Each flank of a pool robot has a track drive that needs a cover and some outboard support. x runs outward from the robot's centre, y along it, z up from the floor.

- Chassis wall: x 166. Four screw posts end at x 184, at (y ±89, z 45.5) and (±112, 92).
- Drive pulley: a 12 × 24 × 6 bearing at y 0, z 112, outer face at x 188.5, in a seat that reaches x 190.3. It needs a spigot, which takes 113 N downward at rest and 118 N when the drive stalls.
- Guide posts, 12 mm, at y ±50.5, z 100, ending at x 190. Each carries a guide wheel on a like bearing, outer face at x 181.5.
- Roller axles, 8 mm, at y ±154, z 41, ending at x 198.5 with M4 threads. Chassis arms beside them reach x 194.5, with ribs at z 38 and 48 to x 198. Two more chassis ribs, 2.5 mm thick, join the arms at z 33.7 and 58.3 and reach x 194.5.
- The track runs out to x 188, at 37 mm radius round the axles. It must emerge below.

Stay inside x 230. The cover rubs along pool walls, lies in the sun and comes off for service with a screwdriver. Two per robot: 40,000 a year.

The cover is both bodywork and a bearing support, so I mould it in ASA, 2.8 mm thick, as a dish 38 mm deep with its face at x 205. ASA stands the sun. The rim is cut away below so that the track runs free.

The pulley's spigot matters most. It is 11.96 mm across and stands on a stouter hollow boss. Under 118 N the flat face behind it would tilt, so three upright ribs, 1.5 mm thick and 5.5 mm apart, run through the boss from a cross rib up to the top edge.

Plain sockets slip over the guide posts and steady their ends. Shorter sockets, 3.7 mm deep, take the axles, where an M4 screw at each tip ties axle and cover together. Four 4.2 mm screws in 15 mm wells hold the cover to the chassis posts, so every head lies below the surface that rubs on walls.

Two small holes near each axle take the pegs of a soft bumper. A shallow groove decorates the face.

The part in CadQuery (millimetres):

```python
"""Side cover. It hides the track, and steadies the outer ends of the axles, the guide posts and the pulley's bearing."""

import math
import cadquery as cq

WALL = 2.8
LEAST_DRAFT = 0.6
CLEAR = {2.9: 3.4, 3.5: 4.1, 4.2: 4.8}
AXLE_Y, AXLE_Z, AXLE_D, AXLE_HALF = 154, 41, 8, 198.5
ARM_X = (190.8, 194.5)
TRACK_T = 4.5
TRACK_R = 37
WHEEL_TEETH = 22
PULLEY_TEETH = 16
TRACK_TEETH = 92
WHEEL_PITCH_R = TRACK_R - TRACK_T / 2
TRACK_PITCH = 2 * math.pi * WHEEL_PITCH_R / WHEEL_TEETH
PULLEY_PITCH_R = WHEEL_PITCH_R * PULLEY_TEETH / WHEEL_TEETH
DRIVE_Z, GUIDE_R = 112, 22
GUIDE_Z = AXLE_Z + TRACK_R + GUIDE_R
BEARING = (12, 24, 6)  # 6901
GUIDE_BEARING_X = 175.5
PULLEY_BEARING_X = 182.5
COVER_X = (167.4, 192, 205)  # edge of the rim, foot of the bevel, face
COVER_RIM = ((84.5, 155), (116.5, 139), 29.5, 27)  # two corners (y, z), radius about the axle, lower edge
COVER_FACE = ((84, 146), (108, 133), 13.5, 32.5)
COVER_LEAN = 1.3
FENDER_END = ((147, 95), (163, 78))  # where the rim ends, inboard and outboard
MOTIF, MOTIF_W, MOTIF_DEEP = [(50, 117), (67, 87), (50, 67)], 6, 1.1
COVER_SCREWS = [(89, 45.5), (112, 92)]
WELL_D, POST_X = 15, 184
BRACE_Y, BRACE_X, BRACE_KNEES, BRACE_T = (-5.5, 0, 5.5), 191.3, (62, 76), 1.5  # upright ribs through the pulley's spigot: places, edge, heights between which they fall away to pass the chassis's rib, thickness
BUMPER_PEGS = (-50, 7)
BUMPER_PEG_R = 20


def track_runs(guide_y, sink=0.0):
    """Half the track's pitch line from the top of the pulley, as arcs and spans in turn: (length, curvature). sink is taken off each wheel's radius."""
    wheels = [(0, DRIVE_Z, PULLEY_PITCH_R - sink), (guide_y, GUIDE_Z, sink - GUIDE_R - TRACK_T / 2), (AXLE_Y, AXLE_Z, WHEEL_PITCH_R - sink)]
    runs, heading = [], 0.0
    for (y0, z0, r0), (y1, z1, r1) in zip(wheels, wheels[1:]):
        apart = math.hypot(y1 - y0, z1 - z0)
        leaving = math.atan2(z1 - z0, y1 - y0) + math.asin((r1 - r0) / apart)
        runs += [((heading - leaving) * r0, -1 / r0), (math.sqrt(apart ** 2 - (r1 - r0) ** 2), 0)]
        heading = leaving
    return runs + [((heading + math.pi) * r1, -1 / r1), (AXLE_Y, 0)]


def track_length(guide_y, sink=0.0):
    return 2 * sum(length for length, _ in track_runs(guide_y, sink))


GUIDE_Y = min((y / 10 for y in range(490, 750)), key=lambda y: abs(track_length(y) - TRACK_TEETH * TRACK_PITCH))


def tan(degrees):
    return math.tan(math.radians(degrees))


def polar(r, degrees):
    return r * math.cos(math.radians(degrees)), r * math.sin(math.radians(degrees))


def both(points):
    """Points (y, z) and their mirror images in y."""
    return [(s * p[0], *p[1:]) for p in points for s in (1, -1)]


def turned(profile, y, z):
    """A closed profile of (radius, station) revolved about the line along x through (y, z)."""
    points = [(s, r) for r, s in profile]
    return cq.Workplane("XY", origin=(0, y, z)).polyline(points).close().revolve(360, (0, 0, 0), (1, 0, 0))


def post(d, x0, x1, y, z):
    """A round of diameter d at x0 that widens toward x1 by the draft."""
    return turned([(0, x0), (d / 2, x0), (d / 2 + (x1 - x0) * tan(LEAST_DRAFT), x1), (0, x1)], y, z)


def ruled(*outlines):
    wires = [o if isinstance(o, cq.Wire) else cq.Wire.makePolygon(o, close=True) for o in outlines]
    return cq.Workplane(obj=cq.Solid.makeLoft(wires, True))


def inset(profile, by):
    """An open profile moved to its left by a distance, corners kept sharp."""
    points = [cq.Vector(p[0], p[1], 0) for p in profile]
    normals = [cq.Vector(-(b - a).y, (b - a).x, 0).normalized() for a, b in zip(points, points[1:])]
    mitres = [(a + b) * (1 / (1 + a.dot(b))) for a, b in zip(normals[:1] + normals, normals + normals[-1:])]
    return [((p + m * by).x, (p + m * by).y) for p, m in zip(points, mitres)]


def ring_x(d_out, d_in, x0, x1, y=0.0, z=0.0, draft=LEAST_DRAFT):
    """A tube along x that stands on x0 and thins toward x1."""
    d = abs(x1 - x0) * tan(draft)
    return turned([(d_in / 2, x0), (d_out / 2, x0), (d_out / 2 - d, x1), (d_in / 2 + d, x1)], y, z)


def cover_line(shape, x, under=0.0):
    """An outline of the side cover in a plane across x: flat top, two slopes, a nose round each axle and the lower edge."""
    first, second, r, low = shape
    run_y, run_z = AXLE_Y - second[0], AXLE_Z - second[1]
    touch = math.degrees(math.atan2(-run_z, -run_y) - math.acos(r / math.hypot(run_y, run_z)))

    def at(a, radius):
        y, z = polar(radius, a)
        return AXLE_Y + y, AXLE_Z + z

    upper = inset([(0, first[1]), first, second, at(touch, r)], -under)[1:3]
    right = [*upper, *(at(a, r - under) for a in (touch, -35, -105)), (AXLE_Y - 22 - r / 2, low + under)]
    left = [(-y, z) for y, z in right]
    return (
        cq.Workplane("YZ", origin=(x, 0, 0))
        .moveTo(*left[0])
        .lineTo(*right[0])
        .lineTo(*right[1])
        .lineTo(*right[2])
        .threePointArc(right[3], right[4])
        .lineTo(*right[5])
        .lineTo(*left[5])
        .lineTo(*left[4])
        .threePointArc(left[3], left[2])
        .lineTo(*left[1])
        .close()
        .val()
    )


def cover_face_x(z):
    return COVER_X[2] - (z - AXLE_Z) * tan(COVER_LEAN)


def cover_form(under):
    """The side cover's solid outside, taken in by a depth."""
    rim, foot, face = COVER_X
    lean = cq.Plane(origin=(face - under, 0, AXLE_Z), xDir=(0, 1, 0), normal=(1, 0, tan(COVER_LEAN)))
    far = tuple(tuple(b + (b - a) * 0.08 for a, b in zip(p, q)) if isinstance(p, tuple) else q + (q - p) * 0.08 for p, q in zip(COVER_RIM, COVER_FACE))
    form = ruled(cover_line(COVER_RIM, rim - 3 * under, under - 0.5), cover_line(COVER_RIM, foot - 0.5 * under, under), cover_line(far, face + 1.1 - 0.7 * under, 0.9 * under))
    return form.cut(cq.Workplane(lean).rect(500, 500).extrude(50))


def cover_underside():
    """What is cut from the cover's rim, so that track and wheels run out below the fenders."""
    (_, z0), (_, z1) = FENDER_END
    x0, x1 = COVER_X[0] - 10, COVER_X[1] - 1.2
    return cq.Workplane("XZ").polyline([(x0, 0), (x1, 0), (x1, z1), (x0, z0 + 7)]).close().extrude(200, both=True)


def motif(by, lift):
    half = inset([(0, MOTIF[0][1]), *MOTIF, (0, MOTIF[-1][1])], -by)[1:-1]
    return [(cover_face_x(z) + lift, y, z) for y, z in half + [(-y, z) for y, z in half[::-1]]]


def bumper_pegs():
    return [polar(BUMPER_PEG_R, a) for a in BUMPER_PEGS]


def spigot_brace(y, low_x):
    """A rib from the cover's lower rib up to its top, which keeps the pulley's spigot square under the track's pull."""
    low, top = COVER_SCREWS[0][1], COVER_RIM[0][1]
    profile = [(206, low), (low_x, low), (low_x, BRACE_KNEES[0]), (BRACE_X, BRACE_KNEES[1]), (BRACE_X, top), (206, top)]
    return ruled(*([(x, y + s * (BRACE_T / 2 + (x - BRACE_X) * tan(LEAST_DRAFT)), z) for x, z in profile] for s in (-1, 1)))


screws, axles = both(COVER_SCREWS), both([(AXLE_Y, AXLE_Z)])
bore, outer, width = BEARING
socket, spigot = ARM_X[1] + 0.3, bore / 2 - 0.02

inside = ring_x(15.8, 7.6, 206, PULLEY_BEARING_X + width + 0.2, 0, DRIVE_Z)
for y, z in screws:
    inside = inside.union(post(WELL_D + 3.4, POST_X, 206, y, z))
for y, z in axles:
    inside = inside.union(post(13.4, socket, 206, y, z))
for y in (GUIDE_Y, -GUIDE_Y):
    inside = inside.union(ring_x(16.3, bore - 0.3, 206, GUIDE_BEARING_X + width + 0.2, y, GUIDE_Z))
passage = cq.Workplane("YZ", origin=(POST_X, 0, DRIVE_Z)).circle(bore / 2).extrude(207 - POST_X)
for y in BRACE_Y:
    inside = inside.union(spigot_brace(y, socket + 0.4).cut(passage))
x0, x1 = PULLEY_BEARING_X + 0.3, PULLEY_BEARING_X + width + 0.2
inside = inside.union(turned([(3.99, x1), (spigot, x1), (spigot, x0 + 1.8), (spigot - 1, x0), (4.06, x0)], 0, DRIVE_Z))
for y0, y1, z in ((-81, 81, COVER_SCREWS[0][1]), (97, 148, AXLE_Z + 2), (-148, -97, AXLE_Z + 2), (GUIDE_Y + 7, 104, GUIDE_Z - 3), (-104, -GUIDE_Y - 7, GUIDE_Z - 3)):
    inside = inside.union(ruled(*([(x, y0, z - t), (x, y1, z - t), (x, y1, z + t), (x, y0, z + t)] for x, t in ((206, 1), (socket + 0.4, 0.8)))))
inside = inside.intersect(cover_form(WALL / 2))

part = cover_form(0).cut(cover_form(WALL)).cut(cover_underside()).union(inside)
groove = ruled(motif(-0.5, 0.3), motif(MOTIF_W * 0.6, -MOTIF_DEEP)).cut(ruled(motif(MOTIF_W * 0.7, -MOTIF_DEEP - 0.1), motif(MOTIF_W, 0.3)))
part = part.cut(groove)
for y, z in screws:
    part = part.cut(turned([(0, POST_X - 1), (CLEAR[4.2] / 2, POST_X - 1), (CLEAR[4.2] / 2, POST_X + 2.5), (WELL_D / 2 - 0.3, POST_X + 2.5), (WELL_D / 2, 207), (0, 207)], y, z))
r = AXLE_D / 2 + 0.15
for y, z in axles:
    part = part.cut(turned([(0, socket - 1), (r + 1, socket - 1), (r + 1, socket), (r, socket + 1.4), (r, AXLE_HALF), (2.25, AXLE_HALF), (2.25, AXLE_HALF + 2.5), (4.65, AXLE_HALF + 2.5), (4.75, 207), (0, 207)], y, z))
pegs = both([(AXLE_Y + y, AXLE_Z + z) for y, z in bumper_pegs()])
part = part.cut(cq.Workplane("YZ", origin=(192, 0, 0)).pushPoints(pegs).circle(1.5).extrude(14))

result = part
```
